We need the bar that ties the two sides of a benchtop robot's base together and carries one end of its table axis. One design serves both front and rear; 600 a year.

Datum: the middle of the line on which the axis is bolted, at the bar's top. The axis bed has 6.6 mm holes 53 mm to either side. At the rear it also locates on two 5 mm dowels, 42 mm to either side, which must stand 5 mm out of this bar. Deck posts with M4 studs 8 mm long stand on the same line at ±74 mm.

The side bars are 20 mm wide, centred at ±225 mm, with tops 20 mm below the bed. Each has two M6 threads, 2.5 mm inward and 13.5 mm outward of the line. At the rear a 5 mm dowel stands up 12 mm midway between them. A motor hangs beside the bar, its face 11.8 mm inward of the line.

Worst load: 124 N from the loaded table, shared by the two bed bolts. Indoor, dry.

The bar spans 450 mm and its height is fixed at 20 mm, so only the width is free. I take sawn 30 x 20 mm aluminium, 469 mm long, that needs only drilling, tapping and reaming.

Centred on the bolt line, a 30 mm bar would reach 15 mm inward and hit the motor, which is 11.8 mm away. I shift the bar outward by 5.5 mm. That leaves 2.3 mm, and puts the side bars' threads at ±8 mm from its middle.

With 62 N on each bolt, 172 mm from the supports, the moment is 10.7 N m. Beside the bolt's thread, on 24 x 20² / 6 = 1,600 mm³, that is 6.7 MPa. The bolts sink by about 0.15 mm if the ends are taken as free, which I accept.

The bed bolts get M6 threads right through. The dowel holes for the bed are reamed to 4.98 mm to grip, and those over the side bars' dowels to 5.02 mm to slide. Both bars have all holes, so there is one part to stock.

The part in build123d (millimetres):

```python
"""Cross bar. The origin is the middle of its top, and y points inward: the bolt line, the brief's datum, is at y = 5.5."""

import itertools
import math
from functools import cache
from build123d import *

UP = (0, 0, 1)


def pair(half, middle=0):
    return (middle - half, middle + half)


def spots(way, x, y, z):
    """A place at each x, y and z given, on a face that looks the way named."""
    values = [v if isinstance(v, (tuple, list)) else [v] for v in (x, y, z)]
    return [Location(Plane(point, z_dir=way)) for point in itertools.product(*values)]


def lifted(places, height):
    return [at * Pos(0, 0, height) for at in places]


def turned_over(places):
    return [at * Rot(180, 0, 0) for at in places]


def spread(frames, places):
    return [frame * at for frame in frames for at in places]


PITCH = {3: 0.5, 4: 0.7, 5: 0.8, 6: 1, 8: 1.25, 10: 1.5}  # ISO 261, coarse
CLEAR = {3: 3.4, 4: 4.5, 5: 5.5, 6: 6.6, 8: 9, 10: 11}  # ISO 273, medium
COUNTERBORE = {3: 6, 4: 7.5, 5: 9.5, 6: 11}
PRESS = 0.02
SLIP, PIN_SPARE = 0.02, 1.5  # a dowel's play in the piece that comes off, and the room under its end in a blind hole
FOOT_H = 30
TRAY_T = 3
TRAY_Z = FOOT_H + TRAY_T
BAR_X = 225
BAR_H = 60
BAR_Z = TRAY_Z + BAR_H
CROSS_L, CROSS_W, CROSS_H, CROSS_OFFSET = 469, 30, 20, 5.5  # cross bars, set outward to clear the Y motor
CROSS_Z = BAR_Z + CROSS_H
POST_X = 74
Y_BED_L = 473
BED_BOLT_END, BED_BOLT_Y = 10.5, 53
DOWEL_D = 5
CROSS_PIN = (DOWEL_D, 24, 12)
BED_PIN = (DOWEL_D, 16, 5)
Y_MID = 282.5
SIDE_BARS = [Pos(x, 0, 0) for x in pair(BAR_X)]
CROSS_Y = pair(Y_BED_L / 2 - BED_BOLT_END + CROSS_OFFSET, Y_MID)
CROSS_BARS = [Pos(0, y, CROSS_Z) * Rot(0, 0, turn) for y, turn in zip(CROSS_Y, (0, 180))]
BAR_TOP_HOLES = spots(UP, 0, [y for middle in CROSS_Y for y in pair(8, middle)], BAR_Z)
POST_HOLES = spots(UP, pair(POST_X), CROSS_OFFSET, 0)
CROSS_PINS = spots(UP, 0, CROSS_Y[1], BAR_Z)  # the rear cross bar and the bed on it set Y square to X; the front bar follows them
BED_PINS = spots(UP, pair(42), CROSS_OFFSET, 0)


def seen_from(frame, places):
    return spread([frame.inverse()], places)


def slab(x, y, z, mode=Mode.ADD):
    """A block between two values of each coordinate."""
    with Locations(Pos(*[sum(span) / 2 for span in (x, y, z)])):
        Box(*[abs(b - a) for a, b in (x, y, z)], mode=mode)


def turned(profile, mode=Mode.ADD, places=(Pos(),)):
    """A body of revolution about z, from its outline as (diameter, z)."""
    with BuildPart() as body:
        with BuildSketch(Plane.XZ):
            Polygon(*[(d / 2, z) for d, z in profile], align=None)
        revolve()
    with Locations(*places):
        add(body.part, mode=mode)


def bored(places, d, depth, lead_in=0):
    """Holes with a flat floor, or right through, into the face."""
    mouth = [(d + 2 * lead_in, 0), (d, -lead_in)] if lead_in else [(d, 0)]
    turned([(0, 0), *mouth, (d, -depth), (0, -depth)], Mode.SUBTRACT, places)


def drilled(places, d, depth):
    """Blind holes that end in the drill's point."""
    turned([(0, 0), (d, 0), (d, -depth), (0, -depth - d / 2 / math.tan(math.radians(59)))], Mode.SUBTRACT, places)


def tapped(places, d, depth):
    """Blind threads, drilled three pitches deeper."""
    drilled(places, round(d - PITCH[d], 1), depth + 3 * PITCH[d])
    bored(places, d, depth)


def cleared(places, thread, thickness, sink=0):
    """Clearance holes through the piece that lies on these threads, counterbored by sink."""
    bored(lifted(places, thickness), CLEAR[thread], thickness)
    if sink:
        bored(lifted(places, thickness), COUNTERBORE[thread], sink)


def pressed(places, pin, through=0):
    """Reamed holes that grip these dowels: blind, or through the thickness given."""
    d, length, out = pin
    bored(places, d - PRESS, through) if through else drilled(places, d - PRESS, length - out + PIN_SPARE)


def located(places, pin, through=0):
    """Reamed holes that slide onto these dowels: blind, or through the thickness given."""
    d, _, out = pin
    bored(turned_over(places), d + SLIP, through) if through else drilled(turned_over(places), d + SLIP, out + PIN_SPARE)


@cache
def make_cross_bar():
    with BuildPart() as bar:
        slab(pair(CROSS_L / 2), pair(CROSS_W / 2), (-CROSS_H, 0))
        cleared(seen_from(CROSS_BARS[0], spread(SIDE_BARS, BAR_TOP_HOLES[:2])), 6, CROSS_H)
        bored(spots(UP, pair(BED_BOLT_Y), CROSS_OFFSET, 0), 6, CROSS_H)
        tapped(POST_HOLES, 4, 10)
        located(seen_from(CROSS_BARS[1], spread(SIDE_BARS, CROSS_PINS)), CROSS_PIN, CROSS_H)
        pressed(BED_PINS, BED_PIN, CROSS_H)
    return bar.part


result = make_cross_bar()
```
